Technicians start, stop and set up an automatic truck at a small control plate on its rear door. The origin is the plate's middle, seen from outside.

- Door opening behind it: 280 x 290 mm.
- A frame 320 x 330 mm, 20 mm wide, clamps its border with M4 screws at (±150,±155).
- Touch screen: front 200 x 190 mm, body behind 170 x 160 mm, M4 studs at ±93 and ±88 mm from the screen's middle.
- Three controls with 22 mm necks: key switch, start button and emergency stop. The stop has a 60 mm yellow disc.
- The stop must be easy to hit without touching the others.
- Hard blows by hand on the stop. Indoors, dry.
- Number a year: 60.

The screen takes most of the space, so it goes at the top, centred at (-20,42), and the three controls share a row below it at y -95. The emergency stop stands at the right, 67 mm from the start button. Its disc clears the screen by 12 mm and the start button's rim by 22 mm.

The plate is 2 mm DC01, laser-cut flat. Clamped all round by the frame, it takes a blow on the stop without needing folds. At 316 x 326 mm it ends 2 mm inside the frame's edge, so its own edge is hidden.

The screen's window is 172 x 162 mm, 1 mm clear round its body, and leaves a land for the studs. The controls get 22.5 mm holes to IEC 60947-5-1, so any make fits.

CAD program (CadQuery, mm):

```python
"""Operator panel."""

import cadquery as cq

CLEAR = {3: 3.4, 4: 4.5, 5: 5.5, 6: 6.6, 8: 9, 10: 11, 12: 13.5, 16: 17.5, 22: 22.5}  # 22.5: IEC 60947-5-1
SKIN = 2
PANEL_W = 320
PANEL_H = 330
BEZEL_W = 20
BEZEL_SCREWS = [(a * (PANEL_W - BEZEL_W) / 2, b * (PANEL_H - BEZEL_W) / 2) for a in (-1, 1) for b in (-1, 1)]
SCREEN, SCREEN_W, SCREEN_H = (-20, 42), 200, 190
SCREEN_STUDS = [(a * (SCREEN_W / 2 - 7), b * (SCREEN_H / 2 - 7)) for a in (-1, 1) for b in (-1, 1)]
KEY_AT, START_AT, PANEL_STOP_AT = (-85, -95), (-12, -95), (55, -95)

window = (
    cq.Workplane("XY", origin=(*SCREEN, 0))
    .box(SCREEN_W - 28, SCREEN_H - 28, 4 * SKIN)
    .edges("|Z")
    .fillet(3)
)

result = (
    cq.Workplane("XY")
    .box(PANEL_W - 4, PANEL_H - 4, SKIN, centered=(True, True, False))
    .edges("|Z")
    .fillet(6)
    .faces(">Z")
    .workplane(origin=(0, 0, 0))
    .pushPoints(BEZEL_SCREWS)
    .hole(CLEAR[4])
    .faces(">Z")
    .workplane(origin=(0, 0, 0))
    .pushPoints([KEY_AT, START_AT, PANEL_STOP_AT])
    .hole(CLEAR[22])
    .faces(">Z")
    .workplane(origin=(*SCREEN, 0))
    .pushPoints(SCREEN_STUDS)
    .hole(CLEAR[4])
    .cut(window)
)
```
